- Splits one oil supply between two lubricating points on a gantry carriage.
- Oil at 2 bar, from a pulsed pump, through push-in fittings with M6 threads, 5 mm long and 10 mm across flats. Metering is in the outlet fittings.
- It stands in a channel 3 mm deep in the carriage plate. The inlet tube comes from the plate's outer edge (+x); both outlet tubes leave along +y, over the channel's wall.
- Room in x: 48.3 mm, between that edge and a sliding drive plate at its nearest. Room in y: 60 mm up to the channel's wall.
- No load beyond tube pull, 2 m/s² in normal running, and about 20 m/s² on average when an overrun ends in the carriage's buffers (1.4 m/s, 50 mm stroke).
- 100 a year.

One drilled gallery crossed by two ports is all the job needs. At this volume that is a small milled block of 6061-T6, 48 × 25 × 22 mm, anodised.

- The gallery is a 5 mm hole drilled 44 mm deep from the +x end. It stops 4 mm short of the far end, so no plug is needed.
- Two ports from the +y side meet it, 26 mm apart, which leaves room for fingers and a spanner between fittings.
- All three mouths are threaded M6, 8 mm deep, for 5 mm studs.
- The bores lie 11 mm above the channel's floor. A fitting's hexagon reaches 5.8 mm below its axis and so clears the 3 mm wall.
- Two M4 screws go down through the block, one on each side of the gallery. At least 2.2 mm of metal separates their holes from the oil.

CAD program (CadQuery, mm):

```python
"""Lube manifold."""

import cadquery as cq

TAP_DRILL = {4: 3.3, 5: 4.2, 6: 5, 8: 6.8, 10: 8.5, 12: 10.2, 16: 14}
CLEAR = {4: 4.5, 5: 5.5, 6: 6.6, 8: 9, 10: 11, 12: 13.5}
PORT_DEEP = 8
MANIFOLD = (48, 25, 22)
GALLERY_Y = -1
GALLERY_Z = 11
MANIFOLD_PORTS, MANIFOLD_SCREWS, GALLERY_L = (-17, 9), [(-17, -8), (-4, 7)], 44


def drilled(mouth, d, depth):
    return mouth.circle(d / 2).extrude(depth)


# Both mouths face into the block
GALLERY_MOUTH = cq.Workplane("ZY", origin=(MANIFOLD[0] / 2, GALLERY_Y, GALLERY_Z))
PORT_MOUTHS = cq.Workplane("XZ", origin=(0, MANIFOLD[1] / 2, GALLERY_Z)).pushPoints(
    [(x, 0) for x in MANIFOLD_PORTS]
)

manifold = (
    cq.Workplane("XY")
    .box(*MANIFOLD, centered=(True, True, False))
    .faces(">Z")
    .workplane(origin=(0, 0, 0))
    .pushPoints(MANIFOLD_SCREWS)
    .hole(CLEAR[4])
    .cut(drilled(GALLERY_MOUTH, TAP_DRILL[6], GALLERY_L))
    .cut(drilled(PORT_MOUTHS, TAP_DRILL[6], MANIFOLD[1] / 2 - GALLERY_Y))
    .cut(drilled(GALLERY_MOUTH, 6, PORT_DEEP))
    .cut(drilled(PORT_MOUTHS, 6, PORT_DEEP))
)

result = manifold
```
